The lance of a floor sweeper plugs into a washer's gun, and this part forms the sealing end of its water line, at 150 bar and 50 °C. Measured from its free end, the gun has an 11 mm seal bore for an 8 × 1.8 mm O-ring with a 1.2 mm backup ring, a stainless tube 6 mm across comes from behind to within 1.5 mm of the end and must be joined to it pressure-tight, and a strainer's sprung rim, 1.2 mm high, sits in those last 1.5 mm. From 9 mm onward a glass-filled nylon body is moulded round it and has to take over the thrust of 1,425 N; we need 20,000 a year.

Brass C360 turns cleanly and takes solder, and that settles both material and process: one chucking from bar gives the bore and the seal groove true to each other.

The outside is 10.8 mm, for 0.2 mm of play in the gun. The groove runs from 1.8 to 5.5 mm and leaves 1.35 mm of room for the 1.8 mm cord. The lip before it is smaller, 10.1 mm, and has a lead-in.

A plain 6.05 mm bore runs right through. The steel tube is soldered in it, and the last 1.5 mm stay free for the strainer.

The part is 34 mm long, so 25 mm lie in the nylon. Two grooves there, 2.5 mm wide and 0.8 mm deep, anchor it. Their flanks add up to 50 mm², so the thrust presses on the plastic with at most about 28 MPa. It is blackened after soldering.

CAD program (FreeCAD, mm):

```python
"""Inlet tip. No core pin reaches through the lance, so its tip is metal, soldered on the steel tube (the liner) and moulded into the nylon.

It is drawn in its place in the lance: the free end lies at Z = 225.5, and lengths from it run down, toward -Z"""

import FreeCAD as App
import Part
from FreeCAD import Vector

PLUG_PLAY = 0.2
SEAL_D = 11
LIP_D = 10.1
TIP_D, SPIGOT_ROOM = SEAL_D - PLUG_PLAY, 1.35
SPIGOT_SEAL = (1.8, 5.5)
LANCE_L = 225.5
TIP_L, TIP_ANCHORS, TIP_ANCHOR = 34, (14, 20), (0.8, 2.5)
LINER_SEAT_D = 6.05


def lathe(profile):
    """Revolves a profile of (radius, height) about the Z axis."""
    points = [Vector(r, 0, z) for r, z in profile]
    section = Part.Face(Part.makePolygon(points + points[:1]))
    return section.revolve(Vector(0, 0, 0), Vector(0, 0, 1), 360)


def groove(r, depth, middle, width):
    """The four corners of a groove in a rising outside profile."""
    return [(r, middle - width / 2), (r - depth, middle - width / 2), (r - depth, middle + width / 2), (r, middle + width / 2)]


def from_tip(points, tip, way):
    """Places a profile that is measured from a spigot's tip; way is the direction in which the tip points."""
    return [(r, tip - way * t) for r, t in points]


TIP_PROFILE = [(LIP_D / 2 - 0.4, 0), (LIP_D / 2, 0.8), (LIP_D / 2, SPIGOT_SEAL[0]), *[(SEAL_D / 2 - SPIGOT_ROOM, t) for t in SPIGOT_SEAL], (TIP_D / 2, SPIGOT_SEAL[1])]


def inlet_tip_profile():
    anchors = [p for t in TIP_ANCHORS for p in groove(TIP_D / 2, TIP_ANCHOR[0], t, TIP_ANCHOR[1])]
    return from_tip([*TIP_PROFILE, *anchors, (TIP_D / 2, TIP_L)], LANCE_L, 1)[::-1]


tip = lathe([(LINER_SEAT_D / 2, LANCE_L - TIP_L), *inlet_tip_profile(), (LINER_SEAT_D / 2, LANCE_L)])

result = tip
Part.show(result)
```
